- Closes an opening in a drone wing's lower skin, and carries a motor controller whose cooling fins must stand in the airstream.
- Datum: centre of the opening; x along the span.
- Opening: 118 x 42 mm with 6 mm corners, in 0.7 mm skin. A frame behind the skin has M3 threads at x = ±53.
- Controller: 90 g. Fins on its base cover 60 x 26 mm and are 7 mm high. Its lugs have 3.2 mm holes at x = ±40.
- Little may stand out of the wing's surface.
- Load: 4 g, vibration, rain.
- Must come off with the controller on it, from below, with one tool.
- Need: 120 a year.

A flat plate does all of this, so it is laser-cut from 1 mm 5052-H32 and needs no bending. Against a 0.7 mm skin it stands only a fraction of a millimetre proud. Plastic that thin would sag between the screws and wouldn't hold pressed studs.

The outline is 117 x 41 mm, 0.5 mm clear of the opening all round. A 61 x 27 mm window lets the fins through with the same gap, while the controller's body closes it from inside. That leaves 7 mm of sheet along each side, plenty for 90 g × 4 g = 3.5 N.

At x = ±40 two 3 mm holes take M3 studs pressed in from outside. The controller goes over them and is held by nuts on the inside, so it leaves the wing with the hatch. At x = ±53 two 3.4 mm holes pass the only screws that have to be undone. Tumbling takes off the burr, and paint matches the wing.

The model, in CadQuery:

```python
"""Controller hatch. Flush in the lower skin; it carries a controller and lets its fins through into the air."""

import cadquery as cq

ESC_SCREW = 40
ESC_HATCH = (118, 42, 1)
ESC_HATCH_SCREW = 53
ESC_FINS = (60, 26, 7, 11)  # the heat sink that stands through a hatch, and its number of fins
CLEAR = {3: 3.4, 4: 4.5, 5: 5.5, 6: 6.6}

window = (
    cq.Workplane("XY")
    .box(ESC_FINS[0] + 1, ESC_FINS[1] + 1, ESC_HATCH[2], centered=(True, True, False))
    .edges("|Z")
    .fillet(0.5)
)

result = (
    cq.Workplane("XY")
    .box(ESC_HATCH[0] - 1, ESC_HATCH[1] - 1, ESC_HATCH[2], centered=(True, True, False))
    .edges("|Z")
    .fillet(5.5)
    .faces(">Z")
    .workplane(origin=(0, 0, 0))
    .pushPoints([(-ESC_HATCH_SCREW, 0), (ESC_HATCH_SCREW, 0)])
    .hole(CLEAR[3])
    .faces(">Z")
    .workplane(origin=(0, 0, 0))
    .pushPoints([(-ESC_SCREW, 0), (ESC_SCREW, 0)])
    .hole(3)
    .cut(window)
)
```
